Please design the leg of a floor-standing welding positioner. Two of them carry the whole machine, one on each side. Measure from the point under the tilt axis, rearwards positive.

- Three pads, 255 wide and 215 long, are welded underneath at −710, −5 and +555.
- An upright 85 wide stands on top, flush with the outer side, from +25 to +650.
- Two cross members, 76.2 high and 152.4 wide, butt against the inner side with their front faces at −57 and +510. They are flush with the leg's top and bottom, and are cut to length to suit.

With the work tilted right forward, the front pad can push up with 10 kN, while the upright holds the rear. People walk past the front end, so it shouldn't be a blunt step. Both ends will be closed with plates. Dry workshop with weld spatter; 120 a year.

The job is bending between the front pad and the upright: 10 kN × 0.735 m = 7.4 kN m at the upright's front edge. A rectangular hollow section of 203.2 × 76.2 × 4.76 has a modulus of about 70 cm³, so the stress is 105 MPa. That is comfortable for S235.

The height equals the cross members', which keeps the base flat on both sides. The upright stands on the outer edge and so tries to twist the leg; a closed section resists that far better than a channel. The width also stays within the 255 mm pads.

It is sawn from stock, with a square cut at +662, flush with the back of the rear cross member. The front is one mitre: the top ends at −680 and the bottom at −812, a 30° ramp in place of a step. It needs no other machining, because everything else is welded on.

The part in CadQuery (millimetres):

```python
"""Leg."""

import math
import cadquery as cq

LEG_W, TUBE_H, TUBE_WALL, CROSS_W = 203.2, 76.2, 4.76, 152.4
REAR_CROSS_Y = 510
LEG_REAR, LEG_KNEE, NOSE_MITRE = REAR_CROSS_Y + CROSS_W, -680, 60
LEG_TOE = LEG_KNEE - TUBE_H * math.tan(math.radians(NOSE_MITRE))


def box_tube(width, start, end):
    """Rectangular hollow section along Y."""
    plane = cq.Workplane("XZ", origin=(0, start, 0))
    outer = plane.rect(width, TUBE_H).extrude(start - end).edges("|Y").fillet(2 * TUBE_WALL)
    bore = (
        plane.rect(width - 2 * TUBE_WALL, TUBE_H - 2 * TUBE_WALL)
        .extrude(start - end)
        .edges("|Y")
        .fillet(TUBE_WALL)
    )
    return outer.cut(bore)


nose = (
    cq.Workplane("YZ")
    .polyline([(LEG_TOE, -TUBE_H / 2), (LEG_KNEE, TUBE_H / 2), (LEG_TOE, TUBE_H / 2)])
    .close()
    .extrude(LEG_W, both=True)
)

result = box_tube(LEG_W, LEG_TOE, LEG_REAR).cut(nose)
```
